- Fixed upright pivot for a drone's folding rear arm, between two ears of the plastic body.
- Datum: hinge axis, z = 0 at the underside of the lower ear.
- Lower ear: floor at z 1.5, with two M2 screws from below at y ±7.
- Top: an M2 screw and washer sit at z 16.8. The screw's head is held in the upper ear.
- The arm's knuckle turns from z 6.8 to 16.7. Its bore is 7.4 mm at the bottom and 4.08 mm above z 15.2. A spring, 5 mm long as fitted and seated in the arm at z 15.2, pushes a 1.2 mm cam downward. The cam turns with the arm. Its two opposite teeth are 0.7 mm high, with 8° flats and 30° flanks at 2.8 mm radius.
- The arm swings 132°. Its stop slot is 162° long, from radius 5.15 outward and up to z 10. The detent must press the arm onto the stop at both ends.
- Load: 10 N at the motor, 70.5 mm from the axis.
- 1,000,000 a year, outdoors.

One piece has to be post, foot, detent face and stop. Metal injection moulding makes that shape in 420 stainless steel, with only the threads cut afterwards. It is then hardened to 50 HRC and blackened.

The foot is a 2.2 mm flange with two tapped holes. Above it a 7.3 mm collar is the arm's lower journal, and its top face has two notches with 39° flats. That width leaves the cam's teeth on a flank, 8.5° over centre, at both ends of the 132° swing.

The 4 mm shank is the upper journal. An upward push bends it with 10 x 70.5 = 705 N mm. Even without help from the upper ear that is 705 / 5.3 mm³, about 130 MPa.

A 30° lug beside the collar fills the rest of the arm's 162° slot. It takes 123 N, which bends its root to a similar stress. The collar is hollow from below, which saves mass and evens out the walls.

CAD program (CadQuery, mm):

```python
"""Rear pin."""

import math
import cadquery as cq

SIDES = (1, -1)
GAP = 0.1
PIN_D = 4
CAM_T = 1.2
CAM_BORE = 7.3
TOOTH_H, TOOTH_FLAT, RAMP, RAMP_R, OVER_CENTRE = 0.7, 8, 30, 2.8, 8.5  # hardened steel on both sides, in lithium grease
SPRING_L = 5
REAR_FOLD = 132
EAR_FLOOR = 1.5
EAR_TOP = 6.5
KNUCKLE_TOP = 16.7
EAR_SCREW = 7
KNUCKLE_Z, REAR_SPRING_SEAT = EAR_TOP + 0.3, KNUCKLE_TOP - 1.5


def sin(angle):
    return math.sin(math.radians(angle))


def cos(angle):
    return math.cos(math.radians(angle))


def tan(angle):
    return math.tan(math.radians(angle))


def polar(r, angle):
    return r * cos(angle), r * sin(angle)


def spun(profile, start=0, angle=360):
    """The polygon of (radius, height), revolved about the z axis."""
    body = cq.Workplane("XZ").polyline(profile).close().revolve(angle, (0, 0, 0), (0, 1, 0))
    return body.rotate((0, 0, 0), (0, 0, 1), start) if start else body


RAMP_LEAD = math.radians(RAMP_R) * tan(RAMP)  # rise a degree
CAM_LIFT = OVER_CENTRE * RAMP_LEAD
CAM_STACK = CAM_LIFT + CAM_T + SPRING_L


def teeth(z, flat, d, bore, turn=0.0):
    """Two opposite teeth that hang from a face at z. Their flanks are helical, so they bear over their whole width."""
    def section(depth):
        half = flat / 2 + (TOOTH_H - depth) / RAMP_LEAD
        corners = [(*polar(r, a), z - depth) for r, a in ((1, -half), (7, -half), (7, half), (1, half))]
        return cq.Wire.makePolygon([cq.Vector(*c) for c in corners], close=True)

    ring = spun([(bore / 2, z - 1), (d / 2, z - 1), (d / 2, z + 1), (bore / 2, z + 1)], start=180)
    tooth = cq.Workplane(obj=cq.Solid.makeLoft([section(-0.1), section(TOOTH_H)], True)).intersect(ring)
    return [tooth.rotate((0, 0, 0), (0, 0, 1), turn + a) for a in (0, 180)]


def notches(z, fold):
    """At both ends of the fold the teeth stand on a flank, and press the arm on its stop."""
    return teeth(z, TOOTH_FLAT + 180 - fold - 2 * OVER_CENTRE, CAM_BORE + 1, PIN_D + 0.16, 90)


REAR_CAM_FACE = REAR_SPRING_SEAT - CAM_STACK
REAR_FLANGE = EAR_FLOOR + 2.2
STOP_LUG, STOP_R, STOP_TOP = 30, (5.25, 6.4), KNUCKLE_Z + 3  # degrees that the rear pin's lug takes; it stands outside the journal


def make_rear_pin():
    # The collar is the counter-cam and the lower journal
    top, foot = KNUCKLE_TOP + GAP, REAR_FLANGE - 0.2
    flange = (
        cq.Workplane("XY", origin=(0, 0, EAR_FLOOR))
        .slot2D(2 * EAR_SCREW + 3.8, 3.8, 90)
        .extrude(REAR_FLANGE - EAR_FLOOR)
    )
    post = spun([
        (0, EAR_FLOOR), (CAM_BORE / 2 + 0.03, EAR_FLOOR), (CAM_BORE / 2, REAR_CAM_FACE), (PIN_D / 2, REAR_CAM_FACE),
        (PIN_D / 2, top - 0.2), (PIN_D / 2 - 0.2, top), (0, top),
    ])
    lug = spun([
        (3, foot), (STOP_R[1], foot), (STOP_R[1], STOP_TOP), (STOP_R[0], STOP_TOP),
        (STOP_R[0], KNUCKLE_Z - 0.3), (3, KNUCKLE_Z - 0.3),
    ], start=90 - STOP_LUG / 2, angle=STOP_LUG)
    pin = flange.union(post).union(lug)

    for notch in notches(REAR_CAM_FACE, REAR_FOLD):
        pin = pin.cut(notch)
    screw_head = cq.Solid.makeCone(2.3 / 2, 2.3 / 2 + 7 * tan(0.5), 7, cq.Vector(0, EAR_SCREW, REAR_FLANGE))
    pin = pin.cut(cq.Workplane(obj=screw_head))
    pin = pin.cut(spun([
        (0, EAR_FLOOR), (3.1, EAR_FLOOR), (3, REAR_CAM_FACE - 1.4), (1.3, REAR_CAM_FACE - 1.4),
        (1.25, REAR_CAM_FACE + 2), (0, REAR_CAM_FACE + 2),
    ]))
    pin = pin.cut(cq.Workplane("XY", origin=(0, 0, top)).circle(1).extrude(-3.6))
    return pin.cut(
        cq.Workplane("XY", origin=(0, 0, REAR_FLANGE))
        .pushPoints([(0, s * EAR_SCREW) for s in SIDES])
        .circle(1)
        .extrude(EAR_FLOOR - REAR_FLANGE)
    )


result = make_rear_pin()
```
